A spraying drone's flight controller needs a firm base over an opening in the top plate of the frame.

- Datum: the centre of the opening, at the level of the standoff tops.
- Four M3 standoffs stand at x = ±36, y = ±60 mm.
- The controller is 46 (x) × 72 (y) × 16 mm and weighs 70 g. It sits on a self-adhesive foam pad of the same outline, 3 mm thick.
- The opening below is 104 mm across both ways. Leads from plugs on the controller's two long sides go down through it, so it must stay open beside the base.
- Other boxes, with their plugs, begin 78 mm from the centre on each side; the cover is 30 mm above the standoffs.
- Rotors shake the frame at up to 67 Hz. Some damp gets in.
- 100 a year.

The job is to hold a light box flat and block as little of the opening as possible. A flat plate does that, so I cut it by laser from 1.9 mm 6061-T6 sheet and anodise it against damp.

The middle is 56 × 80 mm, which gives the foam pad a border of 5 mm at the sides and 4 mm at the ends. That leaves 24 mm of the opening free on each long side for the leads. Four arms, 12 mm wide, run out along the diagonals to the standoffs. They are narrow for the same reason, and each has a 3.4 mm hole for an M3 screw.

A window of 28 × 40 mm in the middle takes out about 6 g. The pad still sticks to a frame all round it. With plate, pad and controller the stack is 20.9 mm high, so 9 mm stay free under the cover.

The part in CadQuery (millimetres):

```python
"""Deck."""

import math

import cadquery as cq

CLEAR = {3: 3.4, 4: 4.5, 5: 5.5}  # clearance holes
SHEET = 1.9
DECK = (56, 80)
DECK_HOLES = (72, 120)
DECK_EAR = 12


def grid(size):
    return [(x * size[0] / 2, y * size[1] / 2) for x in (1, -1) for y in (1, -1)]


def rounded_plate(width, height, radius):
    return cq.Workplane("XY").rect(width, height).extrude(SHEET).edges("|Z").fillet(radius)


piece = rounded_plate(*DECK, 6)
for x, y in grid(DECK_HOLES)[:2]:
    ear = (
        cq.Workplane("XY")
        .slot2D(2 * math.hypot(x, y) + DECK_EAR, DECK_EAR, math.degrees(math.atan2(y, x)))
        .extrude(SHEET)
    )
    piece = piece.union(ear)

piece = piece.cut(rounded_plate(DECK[0] / 2, DECK[1] / 2, 6))

result = (
    piece.faces(">Z")
    .workplane(origin=(0, 0, SHEET))
    .pushPoints(grid(DECK_HOLES))
    .hole(CLEAR[3])
)
```
